The lifting carriage of a patient table has a plate on each side of its column. This is the one on the operator's side.

Datum: midway between the two rails, at the lower guide blocks' centres; x toward the foot end, z up. Depth counts from the table's centre plane.
- Four roller blocks, 48 mm wide, at x ±40, z 0 and 104; faces at depth 137; M6 threads at 35 x 35 mm.
- The lifting yoke ends at depth 134: M10 threads at x 205 and 261, z 75.
- The head plate rests on top at z 458. Its M10 screws come down at x -90, 35, 185 and 300, at depth 144, and reach 21 mm in.
- Half the overhang: 2.9 kN m. It pushes each block along x with up to 13.7 kN.
- At the lowest position a foot plate lies at z -56.
- 200 a year.

Blocks, yoke and head plate all lie in or against one plane, so I use a flat laser-cut plate of S235 rather than a welded bracket, which would need straightening.

Strength doesn't set the thickness: just above the blocks the plate is about 400 mm wide, and 2.9 kN m gives some 5 MPa. The screws do. The head plate's M10 threads run down into the top edge and need 5 mm of steel on both sides, which makes 20 mm. That also lets the blocks' M6 heads sink 6 mm.

The blocks sit 3 mm deep in milled grooves, 48.3 mm wide. Before tightening, each is pushed against the wall that takes the overhang, so the screws carry no shear.

The outline widens from 160 mm at the bottom to 435 mm under the head plate. Its lower edge, at z -45, clears the foot plate by 11 mm.

The part in OpenSCAD (millimetres):

```openscad
// Side plate near. The origin lies on the floor: the brief's datum is at x -165, z 317, and depth runs toward -y.

$fn = 96;
eps = 0.01;

// M6 and M10 cap screws
PITCH_10 = 1.5;
CLEAR_6 = 6.6;
CLEAR_10 = 11;
CAP_HEAD_6 = 10;

RAIL_HEIGHT = 40;
BLOCK_WIDTH = 48;
BLOCK_HOLES = [35, 35];
COLUMN_X = -165;
COLUMN = 200;
JACK_X = 68;
RAIL_SUNK = 3;
RAIL_SEAT = COLUMN / 2 - RAIL_SUNK;
RISE_X = [COLUMN_X - 40, COLUMN_X + 40];
RISE_Z = [317, 421];
SIDE_Y = RAIL_SEAT + RAIL_HEIGHT - RAIL_SUNK;
SIDE_T = 20;
HEAD_PLATE_Z = 775;
HEAD_PLATE_T = 20;
YOKE_Z = [372, 412];
HEAD_PLATE_TOP = HEAD_PLATE_Z + HEAD_PLATE_T;
HEAD_PLATE_SCREW = 30;
RISE_BLOCK_GRIP = SIDE_T - RAIL_SUNK - 6;
BLOCK_PLAY = 0.3;

function unit(v) = v / norm(v);

// The arc of radius r at corner p of a convex, counterclockwise outline.
function arc(p, a, b, r, steps = 24) =
    let (
        half = acos(a * b) / 2,
        c = p + unit(a + b) * r / sin(half),
        start = atan2(a[0], -a[1])
    )
    [for (i = [0:steps])
        let (t = start + (180 - 2 * half) * i / steps)
        c + r * [cos(t), sin(t)]];

// A closed outline through corners [u, v] or [u, v, radius].
module outline(points) {
    n = len(points);
    xy = [for (p = points) [p[0], p[1]]];
    polygon([for (i = [0:n - 1])
        each len(points[i]) > 2
            ? arc(xy[i], unit(xy[(i + n - 1) % n] - xy[i]), unit(xy[(i + 1) % n] - xy[i]), points[i][2])
            : [xy[i]]]);
}

module oblong(u0, u1, v0, v1, r) {
    outline([[u0, v0, r], [u1, v0, r], [u1, v1, r], [u0, v1, r]]);
}

// Puts a sketch's x and y on x and z at the given y; z runs toward -y.
module side(y) {
    translate([0, y, 0]) rotate([90, 0, 0]) children();
}

// A cylinder from z0 to z1.
module rod(d, z0, z1) {
    translate([0, 0, z0]) cylinder(d = d, h = z1 - z0);
}

// Holes for the shanks through the grip; counterbores for the heads.
module rise_block_screws() {
    for (x = RISE_X, z = RISE_Z, i = [-1, 1], j = [-1, 1])
        side(-(RAIL_SEAT + RAIL_HEIGHT + RISE_BLOCK_GRIP))
            translate([x + i * BLOCK_HOLES[0] / 2, z + j * BLOCK_HOLES[1] / 2, 0]) {
                rod(CLEAR_6, -SIDE_T, eps);
                rod(CAP_HEAD_6 + 1, 0, SIDE_T);
            }
}

module yoke_screws() {
    for (x = [-28, 28])
        side(-(SIDE_Y + SIDE_T))
            translate([JACK_X + x, (YOKE_Z[0] + YOKE_Z[1]) / 2, 0])
                rod(CLEAR_10, -SIDE_T - eps, eps);
}

// Blind threads for the screws.
module head_plate_screws() {
    for (x = [-255, -130, 20, 135])
        translate([x, -(SIDE_Y + SIDE_T / 2), HEAD_PLATE_TOP - 11]) {
            rod(10, -HEAD_PLATE_SCREW - 2 * PITCH_10, 0);
            rod(10 - PITCH_10, -HEAD_PLATE_SCREW - 4 * PITCH_10, 0);
        }
}

// Each block is pushed against the wall that takes the patient's overhang before its screws are tightened.
module block_groove(x) {
    half = (BLOCK_WIDTH + BLOCK_PLAY) / 2;
    oblong(x - half, x + half, 250, 482, 10);
}

difference() {
    side(-SIDE_Y)
        linear_extrude(SIDE_T)
            outline([
                [COLUMN_X - 80, 272, 10],
                [COLUMN_X + 80, 272, 15],
                [JACK_X + 55, 352, 20],
                [160, HEAD_PLATE_Z],
                [-275, HEAD_PLATE_Z],
                [-275, 560, 30]
            ]);
    for (x = RISE_X)
        side(-SIDE_Y + eps)
            linear_extrude(RAIL_SUNK + eps)
                block_groove(x);
    rise_block_screws();
    yoke_screws();
    head_plate_screws();
}
```
